Design half of a clamp that holds a motor mounting on a quadcopter's arm. Two identical halves close on the tube from above and below, and two such pairs carry one motor.

Take the tube's axis as datum. The tube is 15.95 mm outside with a 1 mm wall, and has a 3.1 mm hole, top and bottom, at the middle of each clamp. A flat plate 27 mm wide lies 11 mm from the axis and presses on your half. Two M2.5 screws pass through, 21.5 mm apart across the tube, each pulling about 200 N. The tube ends 4.5 mm beyond the clamp's middle on one side; on the other, a hole for a screwdriver begins at 9.5 mm.

The mounting must stay upright under 1 N m of twist, even if the screws relax, and bear 30 N of thrust. Expect vibration and damp. We use 6,400 a year.

At 6,400 a year a small mould pays, and it gives the curved seat and a peg in one shot. I choose PA6-GF30, stiff enough to pass the screws' pull to the tube.

The half is 5 mm along the tube and 27 mm wide, like the plate. It stops 0.4 mm short of the tube's centre plane. Two halves therefore keep a 0.8 mm split, and the whole pull of the screws squeezes the tube. The cost is that nothing stops the screws, so they must be tightened evenly and by torque.

A 3 mm peg, 1.5 mm long, stands at the crown and enters the tube's hole. It keeps the motor upright if friction fades.

The crown is 3 mm thick. Two tapered holes, 4 mm deep, core out the thicker shoulders beside it. Sides, peg and screw holes have 0.6° of draft, so the part leaves the mould at its plate face.

CAD program (build123d, mm):

```python
"""Saddle. Half of a tube clamp; the tube runs along x, the plate lies on top."""

from build123d import *

M25_CLEAR = 2.7
EDGE_BREAK = 0.3
MOULD_DRAFT = 0.6  # on the sides, peg and screw holes; the coring has twice as much
ARM_SEAT_D = 16
TUBE_PLAY = 0.05
ARM_D = ARM_SEAT_D - TUBE_PLAY
BOX_W = 27
BOX_PITCH = (43, 21.5)
BOX_GAP = 22
SADDLE_T, SADDLE_FILLET = 5, 1.5
SADDLE_SPLIT = 0.8  # stays open between a pair of saddles, so that the screws' whole pull squeezes the tube
PEG_D, PEG_L = 3, 1.5  # each saddle's peg stands in the tube and keeps the motor upright
SADDLE_CORE_D, SADDLE_CORE_Y, SADDLE_CORE_DEPTH = 2.4, 6.8, 4  # coring

top = Plane.XY.offset(BOX_GAP / 2)
with BuildPart() as saddle:
    with BuildSketch(top):
        RectangleRounded(SADDLE_T, BOX_W, SADDLE_FILLET)
    extrude(amount=-(BOX_GAP - SADDLE_SPLIT) / 2, taper=MOULD_DRAFT)
    Cylinder(ARM_D / 2, 2 * SADDLE_T, rotation=(0, 90, 0), mode=Mode.SUBTRACT)
    with BuildSketch(Plane.XY.offset(ARM_D / 2)):  # peg
        Circle(PEG_D / 2)
    extrude(amount=-PEG_L, taper=MOULD_DRAFT)
    chamfer(saddle.faces().filter_by(Plane.XY).sort_by_distance((0, 0, 0))[0].edges(), EDGE_BREAK)
    with BuildSketch():
        with GridLocations(0, BOX_PITCH[1], 1, 2):
            Circle(M25_CLEAR / 2)
    extrude(amount=BOX_GAP / 2, taper=-MOULD_DRAFT, mode=Mode.SUBTRACT)
    with BuildSketch(top):
        with GridLocations(0, 2 * SADDLE_CORE_Y, 1, 2):
            Circle(SADDLE_CORE_D / 2)
    extrude(amount=-SADDLE_CORE_DEPTH, taper=2 * MOULD_DRAFT, mode=Mode.SUBTRACT)

result = saddle.part
```
